An air-cooled fuel cell stack in a drone sheds about 1.6 kW of heat. This part leads its outlet air to two fans and keeps it from returning to the inlet. It also carries a converter in the outgoing air.

The datum is the centre of the outlet face: x across, y outwards, z up.

- The cells' outlet is 164 x 94 mm. It lies at y = -2, between end plates whose faces are at y = 0. The stack has M3 threads at (±87, ±42).
- Two fans, 80 x 80 x 25 mm, stand side by side, with holes 71.5 mm apart.
- A bulkhead at y = 37.5 has an opening 218 mm wide, from z = -57 to 55. Its lower corners are rounded to 22 mm, its upper ones cut by 16 mm. Outside the fans it must be closed, but for ways for leads and tools.
- The converter weighs 380 g and is 170 mm long across x. Its middle lies at y = 75, z = 12, with M3 threads in both ends at y = 75 ± 16.
- The converter's output and control leads come back past the bulkhead near x = -79 and 79, at z = 48, and the stack's power leads at x = ±98, z = 24.
- Shock: 3 g. Yearly need: 100.

Duct, baffle and bracket share the same thin walls, so I make them as one piece. Sintered PA12 allows that at 100 a year and stands the warm air.

A box 12 mm deep collects the air from all the cells before it reaches two 76 mm fan openings. Its walls are 1.2 mm, and the plate that carries the fans is 2 mm. Thin lips above and below reach to the cells. Each fan is held by two diagonal screws in heat-set inserts.

At the fans' outlet a 1.2 mm baffle, 224 mm wide and 118 mm high, overlaps the bulkhead's opening by 3 mm all round. Webs over and under the fans join it to the box. Notches and holes pass the leads, and a screwdriver for the stack's screws.

Two arms, 4 mm thick, hold the converter by its ends. At 3 g it pulls with 11 N, 63 mm from their root: 0.7 N m over both. They are 48 mm deep there, so a triangular window in each can save weight. Cut through the whole part, each window would also open a slot of 4 x 21 mm in the baffle, and hot air could return there. So the windows are cut from the arms alone, and the baffle runs on across both, 1.2 mm thick.

The model, in FreeCAD:

```python
"""Shroud. The origin is the middle of the stack's outlet face. A baffle at the fans' outlet keeps the hot air from the inlets; two arms carry the converter."""

import math

import FreeCAD as App
import Part
from FreeCAD import Vector

CLEAR = {2: 2.4, 3: 3.4, 4: 4.5}  # clearance holes
INSERT_L = {2: 4, 3: 6}  # heat-set inserts; their hole is the thread + 1


def four(x, y):
    return [(x, y), (-x, y), (-x, -y), (x, -y)]


def both(points):
    """The points and their mirror images in the XY plane."""
    return [(x, side * z) for x, z in points for side in (1, -1)]


BOSS_D = 8
DECK_X = 92
DECK_T = 4
STACK_Y, STACK_W, STACK_H, END_T = 74, 84, 110, 10
STACK_Z = -DECK_T - STACK_H / 2
STACK_FACE_SCREWS = four(DECK_X - END_T / 2, 42)
LUG_X = 98
LUG_Z = 24
SHROUD_T, BAFFLE_T, BAFFLE_INSET, FAN_S, FAN_T, FAN_X, FAN_P = 12, 1.2, 5, 80, 25, 41, 71.5
FAN_SCREWS = [(FAN_P / 2, FAN_P / 2), (-FAN_P / 2, -FAN_P / 2)]
CONVERTER_Y = 191
CONVERTER_X = 85
CONVERTER_Z = 12
CONVERTER_SCREWS = (-16, 16)
CONVERTER_LEADS, LEAD_Z = ((-79, 9.5), (79, 4)), -11  # where its output and its control lead leave it, and their notches' width; the level at which they pass the baffle, from the module deck's top, which is 59 above the origin
BAFFLE_TOP = -1
HOUSING_X = 117
HOUSING_LOW = -124
HOUSING_TOP = 27
SHOULDER = (70, -12)


def yz(x=0):
    """Profile x is Y and profile y is Z."""
    return App.Placement(Vector(x, 0, 0), App.Rotation(Vector(1, 1, 1), 120))


def xz(y=0, z=0):
    """Profile x is X and profile y is Z; the normal is -Y."""
    return App.Placement(Vector(0, y, z), App.Rotation(Vector(1, 0, 0), 90))


def outline(plane, loop):
    """A polygon; a third number rounds that corner."""
    points = [Vector(p[0], p[1], 0) for p in loop]
    corners = []
    for i, p in enumerate(loop):
        corner = points[i]
        r = p[2] if len(p) > 2 else 0
        if r:
            back = (points[i - 1] - corner).normalize()
            ahead = (points[(i + 1) % len(points)] - corner).normalize()
            half = back.getAngle(ahead) / 2
            reach = r / math.tan(half)
            middle = corner + (back + ahead).normalize() * (r / math.sin(half) - r)
            corners.append((corner + back * reach, middle, corner + ahead * reach))
        else:
            corners.append((corner, None, corner))
    edges = []
    for i, (start, middle, end) in enumerate(corners):
        edges.append(Part.LineSegment(corners[i - 1][2], start).toShape())
        if middle is not None:
            edges.append(Part.Arc(start, middle, end).toShape())
    profile = Part.Face(Part.Wire(edges))
    profile.Placement = plane
    return profile


def circles(y, points, d, length):
    """Cylinders along +Y from the level y."""
    return [Part.makeCylinder(d / 2, length, Vector(x, y, z), Vector(0, 1, 0)) for x, z in points]


def pads(y, points, w, h, length):
    """Blocks along +Y from the level y, centred on the points."""
    return [Part.makeBox(w, length, h, Vector(x - w / 2, y, z - h / 2)) for x, z in points]


def mirrored(half):
    """A loop that is symmetric about the profile's y axis."""
    return half + [(-p[0], *p[1:]) for p in half[::-1] if p[0]]


O = [(0, 0)]


def about(centre, points):
    return [(centre[0] + x, centre[1] + y) for x, y in points]


WAY_D = 8
FAN_BOLTS = about((FAN_X, 0), FAN_SCREWS) + about((-FAN_X, 0), FAN_SCREWS)
ARM_REACH = CONVERTER_Y - STACK_Y - STACK_W / 2


def housing_section(plane, inset):
    x, low, top = HOUSING_X - inset, HOUSING_LOW + inset, HOUSING_TOP - inset
    return outline(plane, mirrored([(x, low, 30 - inset), (x, SHOULDER[1] - 0.4 * inset, 22 - inset), (SHOULDER[0] - 0.4 * inset, top, 8 - inset)]))


high, wide, face, fans = STACK_H - 16, 2 * (DECK_X - END_T), SHROUD_T + FAN_T, 2 * FAN_X + FAN_S + 0.6
baffle_y = face - BAFFLE_T

shroud = housing_section(xz(baffle_y, -STACK_Z), BAFFLE_INSET).extrude(Vector(0, BAFFLE_T, 0))
shroud = shroud.cut(Part.makeBox(2 * HOUSING_X, BAFFLE_T + 2, 2 * HOUSING_TOP, Vector(-HOUSING_X, baffle_y - 1, BAFFLE_TOP - STACK_Z)))
shroud = shroud.cut(circles(baffle_y, [(LUG_X, LUG_Z), (-LUG_X, LUG_Z)] + STACK_FACE_SCREWS, 6.5, BAFFLE_T))  # for the stack's leads and a driver
for x, width in CONVERTER_LEADS:
    shroud = shroud.cut(pads(baffle_y, [(x, -STACK_Z)], width, 5 - 2 * LEAD_Z, BAFFLE_T))
shroud = shroud.fuse(pads(SHROUD_T, both([(0, FAN_S / 2 + 0.3 + BAFFLE_T / 2)]), fans, BAFFLE_T, FAN_T))  # webs over and under the fans
shroud = shroud.cut(pads(SHROUD_T, O, fans, FAN_S + 0.6, FAN_T))
shroud = shroud.cut([Part.makeCylinder(WAY_D / 2, FAN_S, Vector(x, SHROUD_T + FAN_T / 2, 0)) for x in (-10, 10)])  # for the fans' leads
shroud = shroud.fuse(pads(0, O, 2 * DECK_X, high, SHROUD_T))
shroud = shroud.fuse(pads(-1.7, O, wide - 1, high, 1.7))  # lips that reach to the cells
shroud = shroud.cut(pads(-2, O, 2 * (DECK_X - BAFFLE_T), high - 2 * BAFFLE_T, SHROUD_T))
shroud = shroud.fuse(pads(0, STACK_FACE_SCREWS, 8, 8, SHROUD_T))
shroud = shroud.fuse(pads(0, [(side * (CONVERTER_X + 1), 0) for side in (1, -1)], BAFFLE_T, high, SHROUD_T))  # ribs behind the arms
boss_l = INSERT_L[3] + 2
shroud = shroud.fuse(circles(SHROUD_T - boss_l, FAN_BOLTS, BOSS_D, boss_l)).removeSplitter()
shroud = shroud.cut(circles(SHROUD_T - 2, [(FAN_X, 0), (-FAN_X, 0)], FAN_S - 4, 2))
shroud = shroud.cut(circles(SHROUD_T - boss_l, FAN_BOLTS, 4, boss_l))
shroud = shroud.cut(circles(0, STACK_FACE_SCREWS, CLEAR[3], SHROUD_T))
for side in (1, -1):
    arm = [(SHROUD_T, -30), (ARM_REACH + 22, CONVERTER_Z - 6, 4), (ARM_REACH + 22, CONVERTER_Z + 6, 4), (SHROUD_T, CONVERTER_Z + 6)]
    window = [(SHROUD_T + 4, -21, 2), (ARM_REACH - 4, CONVERTER_Z - 8, 1), (SHROUD_T + 4, CONVERTER_Z + 1, 2)]
    plane, along = yz(side * CONVERTER_X), Vector(side * 4, 0, 0)
    shroud = shroud.fuse(outline(plane, arm).extrude(along).cut(outline(plane, window).extrude(along)))  # the baffle runs on across the window
shroud = shroud.cut([Part.makeCylinder(CLEAR[3] / 2, 2 * DECK_X, Vector(-DECK_X, ARM_REACH + y, CONVERTER_Z), Vector(1, 0, 0)) for y in CONVERTER_SCREWS])

result = shroud.removeSplitter()
Part.show(result)
```
